- Holds laser, receiver and filters around one beam, in a transceiver that sends and receives on one fibre.
- Datum: the beam axis; x along it from the module's stop face; mm.
- Fibre stub: 2.5 diameter, ends at x 3.85, aligned up to 0.2 off axis. Its 4.4 collar is laser welded to the front face at x 3.4.
- Laser can: 5.6 header welded at x 12.2; cap 3.55 across, 2.4 long with its lens.
- Isolator: 2.5 across, 1.2 long, ahead of the laser.
- Splitting filter: 1.9x1.4x0.2, at 45 degrees, turning the beam sideways at x 6.4.
- Blocking filter: 2.8x2.3x0.2, across the side beam; no light may pass round it.
- Receiver can: 4.7 cap, glued to a flat 2.5 from the axis and slid to align.
- A thermal pad lies on top, 2.5 above the axis.
- 200,000 a year.

Two parts are welded on and the hollows come from three directions. Milling that 200,000 times would be slow, so the block is metal injection moulded in 316 stainless, with a slide for each direction.

It is a 5.0 mm square bar, 8.8 mm long. The flat sides suit the receiver and the pad, and 0.67 mm of wall remains round the laser's cap.

From the front, a 2.9 mm hole gives the stub its 0.2 mm each way. The beam then passes a 1.0 mm bore that widens to 1.4 mm. From the rear, a 3.65 mm seat takes the laser's cap and a 2.6 mm seat the isolator; the floor of the smaller seat sets the isolator's place.

From the side, a 3.0 x 2.5 mm recess takes the blocking filter. The window behind it is 2.2 x 1.7 mm, so the glass laps it by 0.3 mm all round and shuts out stray light. Through the same window the splitting filter goes onto a moulded 45 degree face.

The part in CadQuery (millimetres):

```python
"""Optics block."""

from math import radians, sin
import cadquery as cq

FERRULE_D = 2.5
EDGE_R = 0.2
BLOCK_X, BLOCK_L, BLOCK_W = 3.4, 8.8, 5.0
BLOCK_END = BLOCK_X + BLOCK_L
SPLIT_X = BLOCK_X + 3.0
BEAM_D, BEAM_WIDE, WEB, SEAT_PLAY = 1.0, 1.4, 2.1, 0.1
ALIGN = 0.2
ISOLATOR_D, ISOLATOR_L = 2.5, 1.2
FILTER_W = 1.4
FILTER_T = 0.2
FILTER_SEAT_Y = 1.2
FILTER_LAP = 0.3
WINDOW_X, WINDOW_L, WINDOW_H = SPLIT_X + 0.1, 2.2, FILTER_W + 0.3
BLOCKER_L, BLOCKER_H = WINDOW_L + 2 * FILTER_LAP, WINDOW_H + 2 * FILTER_LAP
LASER_CAP_D = 3.55


def turned(profile):
    """A round piece along x from its (x, diameter) outline."""
    return (
        cq.Workplane("XY")
        .polyline([(x, d / 2) for x, d in profile])
        .close()
        .revolve(360, (0, 0, 0), (1, 0, 0))
    )


def make_beam_bore():
    """The block's hollow along the axis: room for the stub, light passage, seats of isolator and laser can."""
    isolator_x, stub_room = SPLIT_X + WEB, FERRULE_D + 2 * ALIGN
    return turned([(BLOCK_X, 0), (BLOCK_X, stub_room), (SPLIT_X - WEB, stub_room), (SPLIT_X - WEB, BEAM_D),
                   (SPLIT_X + BEAM_D, BEAM_D), (isolator_x, BEAM_WIDE),
                   (isolator_x, ISOLATOR_D + SEAT_PLAY), (isolator_x + ISOLATOR_L, ISOLATOR_D + SEAT_PLAY),
                   (isolator_x + ISOLATOR_L, LASER_CAP_D + SEAT_PLAY), (BLOCK_END, LASER_CAP_D + SEAT_PLAY), (BLOCK_END, 0)])


def make_receiver_seat():
    """The block's hollow from the side: the blocking filter's seat, and behind the window that it shuts, the 45 degree filter's."""
    behind, near, far = FILTER_T / sin(radians(45)), WINDOW_X - SPLIT_X - WINDOW_L / 2, WINDOW_X - SPLIT_X + WINDOW_L / 2
    window = (
        cq.Workplane("XY", origin=(SPLIT_X, 0, 0))
        .polyline([(near, -FILTER_SEAT_Y), (far, -FILTER_SEAT_Y), (far, behind - far), (behind - 0.9, 0.9), (near, 0.9)])
        .close()
        .extrude(WINDOW_H / 2, both=True)
    )
    return (
        cq.Workplane("XZ", origin=(WINDOW_X, -FILTER_SEAT_Y, 0))
        .rect(BLOCKER_L + 2 * SEAT_PLAY, BLOCKER_H + 2 * SEAT_PLAY)
        .extrude(BLOCK_W / 2 - FILTER_SEAT_Y)
        .edges("|Y")
        .fillet(EDGE_R)
        .union(window)
    )


result = (
    cq.Workplane("YZ", origin=(BLOCK_X, 0, 0))
    .rect(BLOCK_W, BLOCK_W)
    .extrude(BLOCK_L)
    .edges("|X")
    .fillet(0.4)
    .cut(make_beam_bore())
    .cut(make_receiver_seat())
)
```
